A rubber link and a hand lever hold our bead mill's lid shut. Design the piece on the lid's front that holds the link's upper pin and guides the lever. Measure from the lid's flat face and from the upper pin's height. Both cross pins are 3 mm thick, 26 mm long and 6 mm in front of the face. The lever's pin lies 19 mm below the upper one when latched, 18 mm when released, and must stop at 21.5 mm. The lever turns 23° about it; its sides are 21.5 mm apart inside and 27 mm outside. Its top reaches 7.8 mm from this pin, and the room between its sides is 11.7 mm deep from the face, down to 8 mm below the pin. The link is 14 mm wide at its eyes, which are 8 mm across, and reaches 13 mm forward. It has a strap 20.5 mm wide, 10 to 13 mm from the face, that starts 3.25 mm below the upper pin. It pulls 35 N latched, plus 14 N per mm. The 1.5 mm lid sheet can be reached from inside. People wipe everything with 70% ethanol. 300 a year.

One pin has to stay put while the other slides 3.5 mm, so the part is a head with two slotted ears below it. It is milled from acetal, which slides well on steel pins and stands ethanol; 300 a year would not repay a mould.

The upper pin's hole is 2.95 mm, tight on the 3 mm pin, and stops 1 mm short of the far side. The ears are 2 mm thick and stand 0.15 mm inside the lever's sides, so they guide it. Their slots, 3.1 x 6.6 mm, stop the lever's pin 2.5 mm below its latched place. That limits the pull to 35 + 2.5 x 14 = 70 N.

Between the ears are 17.2 mm for the 14 mm link. The pocket is 13.3 mm deep and leaves a 2.2 mm face, with a round tongue over the link's top. The pocket's upper corners have a 1.5 mm radius for the cutter. Two screw holes enter from the back, so no screw shows outside.

CAD program (build123d, mm):

```python
"""Latch base. The lid's face is y = 0, with the front toward -y; the upper pin's height is z = 35."""

from build123d import *

T = 1.5
LATCH_W = 27
LATCH_H = 15.5
LINK_W = 20.5
LINK_H = 13
NECK_W = 14
LATCH_PLAY = 0.5
LATCH_TOP = 43
LATCH_CHIN = 32
TONGUE_R = 8.5
CHEEK, FACE_BACK, LINK_GAP = (9.5, 26), LINK_H + 0.3, LINK_W + 2 * LATCH_PLAY  # the cheeks slope from this depth down to this height
ANCHOR = (-6, 35)
PIVOT = (-6, 16)
LATCH_R = 1.5
PILOT_D = 2.3
PILOT_DEPTH = 10
PIN_D = 3
PIN_L = 26
PULL = 2.5
TAKE_UP = 1
PIN_HOLE = PIN_D - 0.05
EAR_X, EAR_T, EAR_END = LINK_GAP / 2 - 0.15, 2, 10  # slotted ears guide the lever
EAR_SLOT, EAR_SLOT_Z = (PIN_D + PULL + TAKE_UP + 0.1, PIN_D + 0.1), PIVOT[1] + (TAKE_UP - PULL) / 2
EYE_POCKETS = (2 * (EAR_X - EAR_T), LATCH_CHIN + 2), (NECK_W + LATCH_PLAY, 39.5)  # width and upper end
DOWN = (Align.CENTER, Align.CENTER, Align.MAX)


def pairs(*points):
    """Each point and its mirror image across x = 0."""
    return [(side * x, *rest) for x, *rest in points for side in (-1, 1)]


LATCH_SCREWS = pairs((9.9, 40))


def holes(places, d, depth=2 * T):
    """Holes in the open part; each goes down its place's z."""
    with Locations(*places):
        Cylinder(d / 2, depth, align=DOWN, mode=Mode.SUBTRACT)


def facing(x, y, z, way):
    return Location(Plane((x, y, z), z_dir=way))


def rearward(x, y, z):
    """A place whose z points to the rear and whose x points up."""
    return Location(Plane((x, y, z), (0, 0, 1), (0, 1, 0)))


def pin_holes(*places):
    """Blind from the right, tight on the pins."""
    holes([facing(LATCH_W / 2, y, z, (1, 0, 0)) for y, z in places], PIN_HOLE, PIN_L)


left, right = pairs((LATCH_W / 2, LATCH_TOP))
with BuildPart() as base:
    with BuildSketch(Plane.YZ.offset(EAR_X)):
        Polygon((0, CHEEK[1]), (0, LATCH_CHIN), (-CHEEK[0], LATCH_CHIN), align=None)
    extrude(amount=LATCH_W / 2 - EAR_X)
    with BuildSketch(Plane.YZ.offset(EAR_X)):
        with Locations((0, EAR_END)):
            Rectangle(CHEEK[0], LATCH_CHIN - EAR_END, align=(Align.MAX, Align.MIN))
        with Locations((PIVOT[0], EAR_SLOT_Z)):
            SlotOverall(*EAR_SLOT, rotation=90, mode=Mode.SUBTRACT)
    extrude(amount=-EAR_T)
    mirror(about=Plane.YZ)
    with BuildSketch(Plane.XZ) as head:
        with BuildLine():
            Polyline(left, *pairs((LATCH_W / 2, LATCH_CHIN)), right)
            ThreePointArc(right, (0, LATCH_TOP + 2), left)
        make_face()
    extrude(amount=LATCH_H)
    with BuildSketch(Plane.XZ.offset(CHEEK[0])) as face:
        add(head.sketch_local)
        with Locations((0, LATCH_CHIN)):
            Circle(TONGUE_R)
        fillet(face.vertices().sort_by_distance((0, LATCH_CHIN, 0))[:2], LATCH_R + 0.1)
    extrude(amount=LATCH_H - CHEEK[0])
    for width, top in EYE_POCKETS:
        with BuildSketch(Plane.XZ), Locations((0, top - LATCH_W)):
            RectangleRounded(width, 2 * LATCH_W, LATCH_R)
        extrude(amount=FACE_BACK, mode=Mode.SUBTRACT)
    pin_holes(ANCHOR)
    holes([rearward(x, 0, z) for x, z in LATCH_SCREWS], PILOT_D, PILOT_DEPTH)

result = base.part
```
